The output pinion of a toy robot's waist must also be half of a slip clutch, so that a child who twists the body doesn't strip the gears. It should slip at 30 to 40 mN m and recover every time.

Datum: the outer face of the driving wheel, on the shaft's axis.
- Shaft: 2.0 mm steel, fixed.
- Wheel: acetal, with two parallel spring leaves, 5.32 apart, each 1 thick and free over about 9.2. They can be reached to 1.6 below the face.
- Waist ring: 80 crown teeth, module 0.6, 20°. Its pitch line passes 3.0 below the axis, and the teeth lie 1.7 to 3.8 outside the face. They are shifted away from the axis by 0.35 of the module, so their tips lie 2.6 below it and their roots 4.0.
- Thrust collar: 3.0 across, 4.5 outside the face.

Tooth load is 13 N when the clutch slips. Greased, 100,000 a year.

The leaves need flats to rest on and corners to click over, so the pinion has an octagon on its inner end. Across flats it is 5.4, which keeps the leaves sprung by 0.04 each. A corner pushes each leaf out by about 0.26, a strain of 12 x 0.26 x 1/9.2² = 3.7 %. A hexagon of the same width would need 0.46 and more than 6 %, and the leaves would soon tire. The octagon is 1.5 long, clears the wheel by 0.1, and tapers at its tip to enter the leaves.

The 3.0 pitch radius gives 10 teeth of module 0.6, shifted out by 0.35 against undercutting. They are 4.3 wide, cover the whole ring tooth, and leave 0.2 to the collar. At 13 N over 2.1 mm the root bears about 35 MPa, with a form factor of 0.3.

Acetal takes that and slides on both the leaves and the shaft, for which it has a 2.1 bore. It is injection moulded in one piece.

The part in build123d (millimetres):

```python
"""Turn pinion. It runs round the toothed ring."""

import functools
from math import acos, cos, degrees, pi, radians, sin, tan
from build123d import *

Z = Vector(0, 0, 1)
CUT = Mode.SUBTRACT
DRAFT = 0.6
CLOSE = 0.1  # of the bore on the shaft, and between the octagon's end and the wheel; these sizes are held to 0.03
CROWN_MODULE = 0.6
OUTPUT_TEETH = 10
MODULE, PINION, WHEEL, SHIFT, BACKLASH, SHAFT_D = 0.5, 10, 30, 0.35, 0.12, 2
CENTRES = MODULE * (PINION + WHEEL) / 2
TURN_W = 2.5
OUTPUT_W = 4.3
CLUTCH_FLATS = 5.4
CLUTCH_WEB = 0.9


def step(place, angle, distance=CENTRES):
    return place[0] + distance * cos(radians(angle)), place[1] + distance * sin(radians(angle))


def peg(start, way, d, length, draft=DRAFT, mode=Mode.ADD):
    """A round boss or pin, d across at its start, that narrows by the draft."""
    plane, end = Plane(start, z_dir=way), d - 2 * length * tan(radians(draft))
    add(Solid.make_cone(d / 2, end / 2, length, plane) if draft else Solid.make_cylinder(d / 2, length, plane), mode=mode)


def bore(start, way, d, length, draft=0):
    peg(start, way, d, length, draft, CUT)


def outline(corners, r=0):
    """A flat face through the corners, which are rounded by r."""
    area = sum(a[0] * b[1] - a[1] * b[0] for a, b in zip(corners, corners[1:] + corners[:1]))
    face = Face(Wire.make_polygon(corners if area > 0 else corners[::-1]))
    return face.fillet_2d(r, face.vertices()) if r else face


def pad(plane, corners, depth, draft=0, r=0, mode=Mode.ADD):
    """An outline on the plane, extruded to either side of it with draft."""
    face = plane * (outline(corners, r) if isinstance(corners, list) else corners)
    extrude(face if face.normal_at().dot(plane.z_dir) * depth > 0 else -face, abs(depth), taper=draft, mode=mode)


def at_z(z, turn=0):
    return Plane((0, 0, z), x_dir=(*step((0, 0), turn, 1), 0), z_dir=Z)


@functools.cache
def teeth(count, module=MODULE):
    """Involute teeth of 20 degrees; pinions are shifted out and wheels in."""
    shift, angle, pitch = SHIFT if count < 17 else -SHIFT, radians(20), module * count / 2
    base, root, tip = pitch * cos(angle), pitch - module * (1.25 - shift), pitch + module * (min(0.9, 1 - shift / 3) + shift)
    involute = lambda a: tan(a) - a
    half = lambda r: degrees((pi * module / 2 + 2 * shift * module * tan(angle) - BACKLASH / 2) / (2 * pitch) + involute(angle) - involute(acos(min(base / r, 1))))
    radii = [root, pitch - 0.1 * module, tip] if count > 17 else [root, base, (base + tip) / 2, tip]
    edges = []
    for k in range(count):
        flanks = [[step((0, 0), 360 * k / count + side * half(r), r) for r in radii] for side in (-1, 1)]
        for flank in flanks:
            edges += [Edge.make_three_point_arc(*flank[-3:]), *([Edge.make_line(*flank[:2])] if len(flank) > 3 else [])]
        edges += [Edge.make_line(flanks[0][-1], flanks[1][-1]), Edge.make_line(flanks[1][0], step((0, 0), 360 * (k + 1) / count - half(root), root))]
    return Face(Wire(edges))


def shaft_hole(length):
    bore((0, 0, -length), Z, SHAFT_D + CLOSE, 2 * length)


corner, length = CLUTCH_FLATS / 2 / cos(pi / 8), TURN_W - CLUTCH_WEB - CLOSE
with BuildPart() as gear:
    pad(Plane.XY, teeth(OUTPUT_TEETH, CROWN_MODULE), OUTPUT_W)
    octagon = [step((0, 0), 22.5 + 45 * k, corner) for k in range(8)]
    pad(Plane.XY, octagon, 0.3 - length)
    pad(at_z(0.3 - length), octagon, -0.3, 30)
    shaft_hole(5)

result = gear.part
```
